Job: keep spray and line off the drag plate that turns inside the end of a reel's spool. Datum is the spool's end face, a rim between diameters 65.2 and 73.8 mm, with four M2 threads on a 34.75 mm radius, 90° apart. The piece turns with the spool.

Around it is the fixed frame, bore 74.3 mm. In the middle a fixed hub boss, 28 mm in diameter, comes down to 0.5 mm above the datum, and the drag plate's 19.4 mm hub runs up inside it. The fixed side plate lies 4.5 mm above the datum, and the gear cover let into it 4.6 mm; the gear cover's own three screw heads, all within 31.5 mm radius, hang down to 2.5 mm. The M2 screw heads, 1.6 mm high, must clear them all. In the reel there is no load beyond handling. With the spool out of the frame, the piece keeps the drag plate in against the spring beneath it, which pushes with about 10 N. It is taken off to change the drag washer. 3,000 a year.

With only the spring's 10 N to carry, this is a flat ring, laser-cut from 1.21 mm 5052-H32 sheet, tumbled and anodised. Pressed at the edge of its opening, the sheet sees some 11 MPa, against a yield strength near 190 MPa. 5052 stands salt water well, and sheet needs no machining.

Height is shared between sheet, screw heads and running clearance: 1.21 + 1.6 leaves 1.7 mm under the side plate and 1.8 mm under the gear cover. The bare sheet runs 1.3 mm under that cover's screw heads, which lie inside the ring of M2 heads. The outside is 73.5 mm, slightly inside the spool's rim, so the cover never comes nearer to the frame than the spool does.

The opening is 29.2 mm, which leaves 0.6 mm round the fixed boss. That shields the drag but does not seal it. A rubbing lip would seal better, and would also brake a spool that has to run free.

Four 2.2 mm holes take the M2 screws.

CAD program (CadQuery, mm):

```python
"""Drag cover."""

import cadquery as cq

COVER_BOSS = (14, -4)
SPOOL_R = 36.9
LID_T = 1.21

result = (
    cq.Workplane("XY")
    .circle(SPOOL_R - 0.15)
    .circle(COVER_BOSS[0] + 0.6)
    .extrude(LID_T)
    # lid screws
    .copyWorkplane(cq.Workplane("XY", origin=(0, 0, LID_T)))
    .polarArray(34.75, 45, 360, 4)
    .hole(2.2)
)
```
